- Lies between a lock nut and the plastic hub of a quadcopter's propeller, and keeps the nut from digging in.
- Hub: flat top, 13.6 across, bore 5.1.
- Nut: M5, 8 across flats, 5 high. It needs full thread over its whole height.
- Shaft: 5 mm. Its full thread ends 7.3 above the hub's top.
- Loads: the nut's clamping force, and 8 N of thrust from the propeller. The clamped faces must pass 0.095 N m by friction.
- It spins at about 20,000 rpm, so it has to be round and light.
- Taken off and refitted at the track, in dust and damp.
- 1,200 a year.

The nut alone would press on about 30 mm² of plastic. A washer of 13.2 mm diameter spreads that over 116 mm², so the pressure falls to about a quarter, and it still stays inside the hub's edge.

The thread leaves room for 7.3 - 5 = 2.3 mm, and I use 2. That is thick enough to carry the force outward from the nut without dishing. Towards the rim less is needed, so the top is bevelled from 10.8 mm diameter down to an edge of 0.8 mm, which also saves mass. The flat on top still holds the nut's corners, 9.2 mm across.

Aluminium 6061-T6, turned and parted from bar, gives a bore and rim on one axis, which matters at this speed. The bore is 5.1 mm, to slip over the thread. Anodising protects it from damp.

CAD program (CadQuery, mm):

```python
"""Prop washer."""

import cadquery as cq

HUB_BORE = 5.1
WASHER_D, WASHER_TOP_D, WASHER_T, WASHER_EDGE = 13.2, 10.8, 2, 0.8


def turned(*profile):
    """A round piece about z, from its (radius, height) corners."""
    return cq.Workplane("XZ").polyline(profile).close().revolve(360, (0, 0), (0, 1))


washer = turned(
    (HUB_BORE / 2, 0),
    (WASHER_D / 2, 0),
    (WASHER_D / 2, WASHER_EDGE),
    (WASHER_TOP_D / 2, WASHER_T),
    (HUB_BORE / 2, WASHER_T),
)

result = washer
```
